This is the top of the platform that carries the spiral case of a water turbine. Datum: the case's middle, x along the shaft, y toward the penstock, in mm.

- Below: 15 mm webs centred on x ±300 and y ±830. Their height can be suited to the deck.
- Above: two 15 mm seats, x −400 to 400, at y −930 to −430 and y 620 to 930.
- Eight M30 screws hold the case, at (±292, −670), (±292, −850), (±348, 700) and (±348, 850). They end 22 mm below the deck's top and must grip in it.
- M30 foundation anchors pass at (−360, 0) and (±360, ±470).
- M24 eye bolts for transport at (±370, −575); a 21.3 mm drain pipe at (−325, −548).
- Grout must be poured under the platform from above, between the seats.
- Load: 25 kN on either seat.
- People handle and pass the edges. Damp house.
- 30 a year.

The deck must join two seats and a web box into one platform, and hold the case's screws. I cut it from S235 plate, 800 × 1,860 mm, because it is flat and has to be welded to everything round it.

The screws set the thickness. They reach 22 mm into the deck, and the near ones stand over the webs at x ±300. A 20 mm deck would let them run into the webs, so I use 30 mm. The holes are tapped M30 after welding, when heat can no longer shift them.

The anchors get 33 mm holes, the eye bolts M24 threads and the drain pipe a 25 mm hole. A hatch of 300 × 760 mm with 60 mm corners lets the grout in. It lies between the side webs and stops 50 mm short of the near seat, so it cuts no support away.

The outer edges are broken by 0.5 mm for people's hands, and the deck is painted with the base.

The model, in OpenSCAD:

```openscad
// Platform deck.

$fn = 96;

EDGE_BREAK = 0.5;  // on cut edges that a hand meets
PLATFORM_T = 30;
PLATFORM_X = 400;
PLATFORM_Y = 930;
SLEEVE_X = 360;
ANCHOR_HOLE = 33;
PLATFORM_ANCHORS = concat(
    [[-SLEEVE_X, 0]],
    [for (x = [-SLEEVE_X, SLEEVE_X], y = [-470, 470]) [x, y]]
);
LASHING_HOLES = [for (x = [-370, 370]) [x, -575]];  // M24, for the eye bolts that tie the set down in transport
NEAR_BOLTS = [for (x = [-292, 292], y = [-850, -670]) [x, y]];
FAR_BOLTS = [for (x = [-348, 348], y = [700, 850]) [x, y]];
DRAIN_VALVE = [-325, -548];
DRAIN_HOLE = 25;
eps = 0.1;

module rectangle(x0, x1, y0, y1, r) {
    offset(r = r) offset(delta = -r)
        translate([x0, y0]) square([x1 - x0, y1 - y0]);
}

// A plate on z = 0 with its outline chamfered at top and bottom.
module plate(w, h, t, c) {
    hull() {
        translate([-w / 2, -h / 2, c]) cube([w, h, t - 2 * c]);
        translate([-w / 2 + c, -h / 2 + c, 0]) cube([w - 2 * c, h - 2 * c, t]);
    }
}

module drill(d, points) {
    for (p = points)
        translate([p[0], p[1], -eps]) cylinder(d = d, h = PLATFORM_T + 2 * eps);
}

difference() {
    plate(2 * PLATFORM_X, 2 * PLATFORM_Y, PLATFORM_T, EDGE_BREAK);

    // grouting hatch
    translate([0, 0, -eps]) linear_extrude(height = PLATFORM_T + 2 * eps)
        rectangle(-60, 240, -380, 380, 60);

    drill(ANCHOR_HOLE, PLATFORM_ANCHORS);
    drill(30, concat(NEAR_BOLTS, FAR_BOLTS));
    drill(24, LASHING_HOLES);
    drill(DRAIN_HOLE, [DRAIN_VALVE]);
}
```
